This is a robotic mower's outer body. It carries covers and bumpers and floats 10 mm sideways, 8 mm up. Datum: ground under the rear axle, x forward, mm.

- Two rubber sockets at (−61,±159): groove 16 across, 3 wide, top z=250.
- Covers stand on a line, side view (x,z): (−260,261), (96,272), (152,229), (285,213.5), (344,201), (520,166). 4.2 screws from below at (−122,±122), (−6,±126), (46,±127), (84,±130), (165,±153), (250,±151), (330,±148), (399,±76).
- Bumper tabs, screwed from below: (446,±40,145), (424,±122,145), (−182,±62,229), (−120,±222,218).
- Chassis lid, which must end the float: dome 390 × 196 about x=48, top z=260; lower part, top z=188, has sides y=±133 from x=290 on and its front at x=375.
- Wheels: 222 across about x=0, z=111. Only their hub caps, 83 across, reach y=±259; around these the face slopes from y=±254 back to ±240 at the tread.

Lifting passes 20 kg through it. Sun, rain; 4,000 yearly.

The body needs many screw points and a large weatherproof skin, 4,000 times a year. I injection-mould it in ASA, which stands sunlight, as one piece pulled upward.

The skin is 3 mm. The deck under the covers is 4 mm, measured upright, with 5 mm pads where the screw heads bear. On its steep part, from x=96 to 152, that leaves a wall of 3.2 mm. The deck is open in the middle to clear the lid's dome. A bridge about 56 mm wide crosses the opening, ties the two sides together and takes the sprue, where the covers hide it.

Each rear socket sits in a round well, 32 mm across at its floor. The floor is 3 mm thick with a 16 mm hole, to fit the socket's groove. Cored bosses inside take the bumper screws.

Ten thin ribs hang under the deck. Eight stand 10 to 11 mm from the lid, so they end the float there. The front two stand 5 mm further off, which leaves room for push-on rubber.

CAD program (FreeCAD, mm):

```python
"""Shell."""

import math
import FreeCAD as App
import Part
from FreeCAD import Vector

WALL = 3
DRAFT = math.tan(math.radians(1))
COVE, ROOT = WALL / 2, 1.2  # inside corners of the mouldings: between walls, and at the roots of ribs and bosses
WIDE = 400  # further than anything reaches to either side
POSTS = ((-61, 159), (326, 102))
LID_Z = 188  # top of the lid's lower part; posts on it carry the sockets
WELL_Z = 62
SOCKET_HOLE = 16
PILOT, CLEAR, BOSS = 3.3, 4.6, 8.6  # 4.2
_ = None
BODY_LINES = (4, 0.7, 0.9, 0.9, 0.9, 1.4, 1.4, 0.9, 0.9, 1.1, 1.1, 2.5, 1.1, 4, 4, 4)
BODY = (
    # softness, hem, sill, sill edge, ledge, step, ledge, door below and above its rib, door edge, ledge, shoulder edge, shoulder, waist, roof edge, roof, roof, crown
    (4, (-187, 55, 30), _, (-197, 56, 120), (-200, 57, 133), (-215, 58, 148), (-227, 59, 163), (-232, 60, 182), (-234, 60, 199), (-229, 58, 212), (-216, 56, 230), (-201, 54, 256), (-199, 52, 264), (-198, 50, 273), (-193, 46, 281), (-174, 36, 283), (-152, 24, 285), (-132, 10, 287)),
    (1, (-183, 108, 30), _, (-193, 108, 120), (-196, 108, 133), (-211, 108, 149), (-222, 108, 165), (-227, 107, 183), (-228, 107, 200), (-223, 106, 213), (-210, 105, 231), (-195, 101, 256), (-193, 97, 264), (-191, 92, 272), (-186, 84, 280), (-169, 64, 282), (-148, 40, 285), (-129, 16, 287)),
    (1, (-180, 126, 30), _, (-190, 126, 120), (-193, 126, 133), (-205, 126, 149), (-211, 126, 167), (-212, 125, 184), (-210, 124, 200), (-204, 123, 214), (-193, 121, 232), (-180, 117, 256), (-178, 113, 263), (-176, 109, 272), (-172, 101, 280), (-159, 78, 282), (-142, 49, 285), (-125, 19, 288)),
    (3, (-167, 182, 30), _, (-178, 181, 119), (-181, 181, 132), (-192, 180, 147), (-197, 180, 166), (-198, 180, 185), (-196, 181, 203), (-188, 182, 223), (-176, 182, 241), (-160, 168, 257), (-157, 136, 260), (-156, 129, 270), (-153, 119, 280), (-144, 90, 283), (-132, 57, 286), (-118, 22, 288)),
    (2, (-141, 242, 30), _, (-150, 238, 116), (-153, 237, 130), (-165, 233, 145), (-171, 231, 165), (-173, 230, 186), (-170, 229, 207), (-161, 227, 231), (-154, 223, 244), (-141, 202, 258), (-131, 149, 260), (-130, 141, 269), (-128, 130, 281), (-123, 97, 285), (-116, 60, 288), (-108, 24, 289)),
    (1.5, (-131, 262, 30), _, (-136, 259, 114), (-137, 258, 128), (-137, 257, 144), (-136, 256, 164), (-134, 255, 186), (-130, 254, 208), (-122, 252, 233), (-117, 249, 246), (-106, 216, 259), (-100, 154, 261), (-99, 146, 270), (-98, 135, 282), (-96, 101, 287), (-94, 62, 289), (-92, 25, 290)),
    (4, (-70, 270, 30), _, (-70, 266, 112), _, _, (-70, 263, 160), _, _, (-68, 259, 234), (-67, 256, 246), (-62, 221, 259), (-58, 159, 261), (-57, 150, 271), (-56, 139, 284), (-55, 105, 290), (-54, 64, 292), (-53, 26, 293)),
    (4, (20, 274, 30), _, (25, 270, 110), _, _, (20, 267, 150), _, _, (10, 262, 228), (9, 259, 240), (8, 223, 257), (6, 168, 259), (5, 159, 271), (4, 148, 285), (3, 110, 293), (2, 67, 296), (2, 27, 297)),
    (1.5, (122, 272, 30), _, (132, 268, 108), _, _, (116, 266, 142), _, _, (72, 261, 222), (68, 258, 235), (66, 224, 254), (62, 178, 255), (60, 168, 269), (58, 159, 282), (56, 115, 294), (54, 70, 298), (53, 28, 299)),
    (0.7, (167, 267, 30), _, (170, 263, 102), (167, 258, 110), (161, 257, 122), (155, 256, 134), _, _, (108, 253, 206), (98, 250, 219), (93, 222, 240), (88, 186, 244), (88, 175, 260), (86, 166, 278), (84, 118, 294), (82, 71, 299), (80, 28, 300)),
    (0.7, (183, 265, 30), _, (184, 261, 101), (183, 248, 106), (177, 246, 117), (172, 243, 126), _, _, (133, 229, 186), (129, 226, 193), (124, 220, 202), (114, 196, 216), (112, 181, 246), (110, 170, 274), (108, 120, 293), (106, 72, 299), (104, 28, 300)),
    (0.7, (195, 264, 30), _, (195, 260, 100), (194, 247, 105), (187, 245, 116), (181, 241, 123), _, _, (142, 227, 183), (140, 221, 188), (138, 218, 196), (134, 198, 208), (134, 185, 236), (134, 173, 272), (133, 122, 291), (131, 73, 298), (129, 28, 300)),
    (0.7, (207, 262, 30), _, (207, 258, 98), (205, 245, 104), (197, 244, 115), (192, 235, 122), _, _, (151, 222, 181), (151, 217, 186), (152, 215, 194), (156, 198, 204), (160, 186, 230), (160, 173, 270), (159, 122, 289), (157, 73, 297), (155, 28, 299)),
    (4, (250, 256, 30), _, (253, 252, 92), (254, 239, 99), (254, 238, 111), (254, 229, 118), (249, 226, 134), (246, 224, 143), (240, 217, 172), (240, 212, 177), (238, 210, 185), (226, 196, 196), (220, 186, 221), (214, 170, 267), (212, 120, 285), (210, 72, 293), (208, 27, 295)),
    (0.6, (304, 249, 30), _, (307, 246, 85), (303, 232, 94), (303, 231, 105), (303, 223, 112), (301, 221, 131), (307, 214, 137), (321, 206, 164), (320, 202, 169), (315, 201, 178), (303, 190, 188), (285, 182, 215), (262, 168, 258), (262, 118, 277), (260, 70, 286), (254, 26, 289)),
    (0.6, (320, 247, 30), _, (321, 244, 86), (318, 233, 98), (316, 230, 109), (314, 220, 117), (313, 216, 131), (319, 210, 139), (333, 202, 164), (332, 197, 169), (326, 195, 177), (313, 183, 188), (298, 175, 214), (284, 162, 252), (284, 115, 273), (280, 67, 283), (272, 25, 286)),
    (1.2, (346, 244, 30), _, (347, 239, 117), (344, 232, 123), (341, 228, 132), (342, 214, 141), _, _, (348, 200, 162), (347, 195, 167), (344, 191, 175), (338, 177, 189), (331, 168, 211), (323, 154, 238), (317, 108, 266), (308, 63, 277), (294, 23, 282)),
    (2.5, (386, 237, 30), _, (382, 232, 123), (381, 226, 127), (379, 222, 135), (378, 207, 141), _, _, (378, 192, 160), (376, 187, 165), (373, 182, 173), (367, 168, 187), (358, 158, 205), (346, 143, 229), (335, 99, 260), (322, 56, 273), (304, 21, 279)),
    (2.5, (422, 220, 30), _, (420, 211, 118), (418, 206, 122), (415, 203, 129), (410, 190, 135), _, _, (409, 179, 157), (406, 174, 162), (403, 167, 169), (396, 154, 181), (385, 144, 199), (365, 127, 225), (349, 87, 254), (332, 49, 270), (310, 18, 278)),
    (2, (463, 172, 30), _, (461, 165, 109), (458, 162, 113), (456, 160, 120), (451, 153, 127), _, _, (448, 146, 150), (445, 143, 156), (439, 138, 163), (429, 130, 175), (415, 121, 193), (387, 103, 223), (362, 71, 251), (339, 39, 268), (314, 14, 277)),
    (3, (481, 112, 30), _, (479, 108, 100), (477, 107, 105), (476, 106, 112), (473, 103, 120), _, _, (470, 98, 143), (467, 96, 149), (460, 92, 158), (448, 86, 172), (430, 79, 192), (400, 67, 223), (371, 47, 250), (343, 26, 267), (316, 10, 276)),
    (3, (488, 50, 30), _, (486, 48, 97), (484, 47, 102), (483, 47, 109), (480, 46, 117), _, _, (477, 44, 141), (474, 43, 147), (467, 41, 156), (454, 38, 171), (436, 35, 192), (405, 30, 222), (374, 21, 249), (346, 12, 267), (318, 5, 276)),
)
SEAM = ((-260, 261), (96, 272, 20), (152, 229, 40), (285, 213.5), (344, 201, 200), (520, 166))  # the deck that the covers stand on
DECK = 4
ARCH = ((-123, 59, 5), (-114, 105, 200), (-100, 187, 36), (-8, 177, 150), (30, 170, 22), (73, 100, 60), (78, 46, 4))
REAR_SEAM = ((-260, 241), (-29, 210, 12), (-4, 176))
NOSE_SEAM = ((400, 47), (420, 112, 100), (423, 131, 30), (434, 148, 14), (520, 156))
DECK_OPENING = ((-157, 107, 40), (80, 107, 60), (130, 138, 60), (356, 136, 30), (388, 116, 20))
BUFFER_AT, BUFFER = (385.9, 94, 165), (5, 7, 8, 20)  # rubber on the two front ribs: its face; bulb, jaws, width, height
BUMP_STOPS = (((-158.6, 50), (-212, 50), 248), ((-95, 108.6), (-95, 134), 248), ((75, 108.6), (75, 134), 250), ((316, 143.4), (316, 212), 174),
              ((BUFFER_AT[0] + BUFFER[0], BUFFER_AT[1]), (414, BUFFER_AT[1]), BUFFER_AT[2] - 1))
BRIDGE = (44, 100)  # ties the two sides of the deck and takes the sprue
FACET, CREASE = 0.7, 2  # depth; width of a crease
DOOR_CREASE = ((257, 171.5), (274, 175.5, 80), (316, 180.5, 20), (330, 191))  # a shallow crease in each flank, seen from above
FENDER_DISH = ((256, (-58, 177, 30, 18, 8)), (262.5, (-58, 183.5, 68, 48, 22)))  # blends each rear well into its fender: z and outline of floor and rim
WELL_D, WELL_FLARE = 32, 6
DECK_SCREWS = {"Rear cover": ((-122, 122), (-6, 126)), "Cross strip": ((46, 127),), "Front cover": ((84, 130), (330, 148), (399, 76)), "Side insert": ((165, 153), (250, 151))}
PAD = 5  # under the deck, for their heads
NOSE_TABS = ((446, 40, 145), (424, 122, 145))
REAR_TABS = ((-182, 62, 229), (-120, 222, 218))


def sides(*points):
    """Each point on the right and on the left."""
    return [(p[0], side * p[1], *p[2:]) for p in points for side in (-1, 1)]


def closed(half):
    """A whole plan outline, anticlockwise, from its left half given from tail to nose."""
    return (*((p[0], -p[1], *p[2:]) for p in half), *half[::-1])


def oblong(x, y, length, width, r=0):
    return tuple((x + a * length / 2, y + b * width / 2, r) for a, b in ((-1, -1), (1, -1), (1, 1), (-1, 1)))


def height(line, x):
    """The height of a side-view line at x."""
    a, b = next((a, b) for a, b in zip(line, line[1:]) if a[0] <= x <= b[0])
    return a[1] + (b[1] - a[1]) * (x - a[0]) / (b[0] - a[0])


def outline(points, grow=0.0, z=0.0):
    """A closed line at height z through corners (u, v) or (u, v, radius), moved outward by grow."""
    corners = [Vector(p[0], p[1], z) for p in points]
    hand = math.copysign(1, sum(a.cross(b).z for a, b in zip(corners, corners[1:] + corners[:1])))
    ends = []
    for k, corner in enumerate(corners):
        a, b = (corner - corners[k - 1]).normalize(), (corners[(k + 1) % len(corners)] - corner).normalize()
        turn = math.atan2(a.cross(b).z, a.dot(b))
        c = corner + Vector(a.y + b.y, -a.x - b.x, 0) * (hand * grow / (1 + a.dot(b)))
        r = max(points[k][2] + grow * hand * math.copysign(1, turn), 0.2) if len(points[k]) > 2 and points[k][2] else 0
        reach = r * abs(math.tan(turn / 2))
        ends.append((c - a * reach, c + (b - a).normalize() * (r / math.cos(turn / 2) - r), c + b * reach) if r else (c,))
    edges = []
    for end, following in zip(ends, ends[1:] + ends[:1]):
        edges += [Part.Arc(*end).toShape()] if len(end) > 1 else []
        edges.append(Part.makeLine(end[-1], following[0]))
    return Part.Wire(edges)


def drafted(points, z0, z1, grow0, grow1):
    """An outline raised from z0 to z1."""
    return Part.makeLoft([outline(points, grow0, z0), outline(points, grow1, z1)], True, True)


def across(points, half=WIDE):
    """A side view, drawn through from side to side."""
    face = Part.Face(outline(points))
    face.rotate(Vector(0, 0, 0), Vector(1, 0, 0), 90)
    face.translate(Vector(0, -half, 0))
    return face.extrude(Vector(0, 2 * half, 0))


def under(line, drop=0.0):
    """All that lies under a side-view line."""
    return across((*((p[0], p[1] - drop, *p[2:]) for p in line), (line[-1][0], -20), (line[0][0], -20)))


def peg(at, z0, z1, d0, d1):
    """A boss, pin or hole from z0 to z1."""
    (low, d0), (high, d1) = sorted(((z0, d0), (z1, d1)))
    base = Vector(at[0], at[1], low)
    return Part.makeCylinder(d0 / 2, high - low, base) if d0 == d1 else Part.makeCone(d0 / 2, d1 / 2, high - low, base)


def bore(at, z0, z1, d):
    return peg(at, z0, z1, d, d)


def boss(at, face, root, d=BOSS):
    """A screw boss, d across at its face and thicker toward its root."""
    return peg(at, face, root, d, d + abs(root - face) * DRAFT * 1.2)


def pilot(at, face, root, d=PILOT):
    """Its cored hole."""
    return peg(at, face, root, d, d - abs(root - face) * DRAFT * 1.05)


def tube(at, face, root, d=BOSS, hole=PILOT):
    """A screw boss that is cored right down to the wall."""
    return boss(at, face, root, d).cut(pilot(at, face, root, hole))


def rib(a, b, root, tip, thick=2.2):
    """A rib from a to b in plan, standing on z = root."""
    way, lean = Vector(b[0] - a[0], b[1] - a[1], 0), abs(tip - root) * DRAFT * 0.6
    up = Vector(0, 0, tip - root)
    wedge = Part.makeWedge(0, 0, -thick / 2, lean - thick / 2, lean, way.Length, abs(tip - root), thick / 2, thick / 2 - lean, way.Length - lean)
    wedge.Placement = App.Placement(Vector(a[0], a[1], root), App.Rotation(way, up, way.cross(up), "XYZ"))
    return wedge


def rounded_off(solid, radius):
    """A body with the edge round its lowest face rounded."""
    return solid.makeFillet(radius, min(solid.Faces, key=lambda face: face.CenterOfMass.z).Edges)


def middle(edge):
    return edge.valueAt((edge.FirstParameter + edge.LastParameter) / 2)


def meeting(solid, tools):
    """The edges where the faces of the tools have cut through the faces of a body."""
    faces = Part.Compound([face for tool in tools for face in tool.Faces])
    borders = Part.Compound([edge for tool in tools for edge in tool.Edges])
    found = []
    for edge in solid.Edges:
        if edge.Degenerated:
            continue
        point = Part.Vertex(middle(edge))
        if point.distToShape(faces)[0] < 0.005 and point.distToShape(borders)[0] > 0.005:
            found.append(edge)
    return found


def band(line, thick):
    """The outline of a wall of even thickness along a centre line, (u, v) or (u, v, bend radius)."""
    corners = [Vector(p[0], p[1], 0) for p in line]
    ways = [(b - a).normalize() for a, b in zip(corners, corners[1:])]
    edges = {1: [], -1: []}
    for p, c, a, b in zip(line, corners, ways[:1] + ways, ways + ways[-1:]):
        for side, edge in edges.items():
            at = c + Vector(a.y + b.y, -a.x - b.x, 0) * (side * thick / 2 / (1 + a.dot(b)))
            edge.append((at.x, at.y, p[2] + side * math.copysign(thick / 2, a.cross(b).z) if len(p) > 2 else 0))
    return (*edges[1], *edges[-1][::-1])


def panel_corners(sections):
    """The corners of a skin's panels, closed at the centre plane."""
    rows = []
    for _soft, *row in sections:
        given = [k for k, p in enumerate(row) if p]
        spans = [(max(g for g in given if g <= k), min(g for g in given if g >= k)) for k in range(len(row))]
        rows.append([Vector(*row[a]) + (Vector(*row[b]) - Vector(*row[a])) * ((k - a) / max(b - a, 1)) for k, (a, b) in enumerate(spans)])
    rows = [[Vector(p.x, 0, p.z) for p in rows[0]], *rows, [Vector(p.x, 0, p.z) for p in rows[-1]]]
    spine = {0: 2, 1: 3, len(rows) - 2: -2, len(rows) - 1: -1}
    return [[*row, Vector(row[-1].x + spine.get(k, 0), 0, row[-1].z)] for k, row in enumerate(rows)]


def sunk(rows, depth):
    """Those corners, moved so far into the body."""
    n, m = len(rows), len(rows[0])
    inward = {(i, j): (rows[i][j + 1] - rows[i + 1][j]).cross(rows[i + 1][j + 1] - rows[i][j]).normalize() for i in range(n - 1) for j in range(m - 1)}
    out = [[] for _row in rows]
    for i in range(n):
        for j in range(m):
            a, b = min(max(i, 1), n - 2), min(j, m - 2)
            near = [inward[k] for k in ((a - 1, b - 1), (a, b - 1), (a - 1, b), (a, b)) if k in inward]
            way = sum(near, Vector(0, 0, 0)).normalize()
            p = rows[i][j] - way * (depth * len(near) / sum(way.dot(v) for v in near))
            out[i].append(Vector(p.x, p.y if (a, b) == (i, j) else 0, p.z if j else rows[i][0].z - depth))
    return out


def blends(points, softness):
    """Start, corner and end of the blend at each inner point."""
    softness = (0, *softness, 0)
    meet = [p + (q - p) * (s / (s + t)) for p, q, s, t in zip(points, points[1:], softness, softness[1:])]
    return list(zip(meet, points[1:], meet[1:]))


def bezier_face(poles):
    """A face on three rows of three poles."""
    surface = Part.BezierSurface()
    surface.increase(2, 2)
    for i, line in enumerate(poles):
        for j, p in enumerate(line):
            surface.setPole(i + 1, j + 1, p)
    return surface.toShape()


def bezier_edge(poles):
    curve = Part.BezierCurve()
    curve.setPoles(poles)
    return curve.toShape()


def sculpt(sections, lines, depth):
    """A smooth symmetric body through its sections, at that depth under the outer face."""
    up = [blends(row, lines) for row in sunk(panel_corners(sections), depth)]
    around = [s[0] for s in sections]
    patches = [patch for j in range(len(lines)) for patch in zip(*(blends([row[j][k] for row in up], around) for k in range(3)))]
    faces = [bezier_face([[Vector(p.x, side * p.y, p.z) for p in line] for line in patch]) for patch in patches for side in (1, -1)]
    hem = [bezier_edge([Vector(p.x, side * p.y, p.z) for p in patch[0]]) for side in (1, -1) for patch in patches[:len(sections)][::side]]
    shell = Part.Compound([*faces, Part.Face(Part.Wire(hem))])
    shell.sewShape()
    return Part.Solid(shell.Shells[0])


def skin(depth=0):
    return sculpt(BODY, BODY_LINES, depth)


def deck_z(p):
    return height(SEAM, p[0])


def wells(post, wall=0):
    """The round recesses over a pair of posts, or the cups that they lie in."""
    return [peg(p, LID_Z + WELL_Z - wall, LID_Z + WELL_Z + 36, WELL_D + 2 * wall - WELL_FLARE * wall / 36, WELL_D + 2 * wall + WELL_FLARE) for p in sides(post)]


def dishes(wall=0):
    """The dishes in both fenders, or the bulges under them."""
    return [Part.makeLoft([outline(oblong(x, side * y, *size), wall / 3, z - wall) for z, (x, y, *size) in FENDER_DISH], True, True) for side in (-1, 1)]


def facets(plan, z0, z1):
    """What sinks the skin inside that plan, on both sides; its walls draw upward."""
    lean = (z1 - z0) * DRAFT * 0.3
    floor = skin(FACET)
    return [drafted([(p[0], side * p[1], *p[2:]) for p in plan], z0, z1, -lean, lean).cut(floor) for side in (-1, 1)]


def socket_holes(post):
    return [bore(p, LID_Z + WELL_Z + 1, LID_Z + WELL_Z - WALL - 1, SOCKET_HOLE) for p in sides(post)]


def shell_outside():
    body = skin().common(under(SEAM))
    bridge = drafted(oblong((BRIDGE[0] + BRIDGE[1]) / 2, 0, BRIDGE[1] - BRIDGE[0], 2 * WIDE), 281, 179, -0.5, 4.5)
    body = body.cut(drafted(closed(DECK_OPENING), 280, 180, 2, -3).cut(bridge))
    body = body.cut([rounded_off(well, COVE) for well in wells(POSTS[0])])
    body = body.cut(dishes())
    body = body.cut(facets(band(DOOR_CREASE, CREASE), 170, 256))
    return body.cut(socket_holes(POSTS[0]))


def shell_room():
    screws, posts = sides(*(p for some in DECK_SCREWS.values() for p in some)), sides(*NOSE_TABS, *REAR_TABS)
    below = under(SEAM, DECK)
    room = skin(WALL).common(below)
    room = room.makeFillet(COVE, meeting(room, [below]))  # between deck and flank
    room = room.fuse(under((*REAR_SEAM[:2], (REAR_SEAM[2][0], ARCH[3][1] - 0.7), *ARCH[4:], *NOSE_SEAM)))  # skirt, arch and the room for both bumpers
    stops = [rib((a[0], side * a[1]), (b[0], side * b[1]), deck_z(a), z, 2.4) for a, b, z in BUMP_STOPS for side in (-1, 1)]
    inner = wells(POSTS[0], WALL) + stops + [tube(p, p[2], p[2] + 42) for p in posts]
    room = room.cut(inner)
    roots = [edge for edge in meeting(room, inner) if all(math.dist(tuple(middle(edge))[:2], p[:2]) > PILOT for p in posts)]
    room = room.makeFillet(ROOT, roots)
    room = room.cut(dishes(WALL))
    room = room.cut([peg(p, deck_z(p) - PAD, deck_z(p), 10, 10 + 2 * PAD) for p in screws])
    return room.fuse([peg(p, deck_z(p) - PAD - 1, deck_z(p) + 3, CLEAR + 0.8, CLEAR - 0.3) for p in screws])


outside = shell_outside()
room = shell_room()

result = outside.cut(room)
Part.show(result)
```
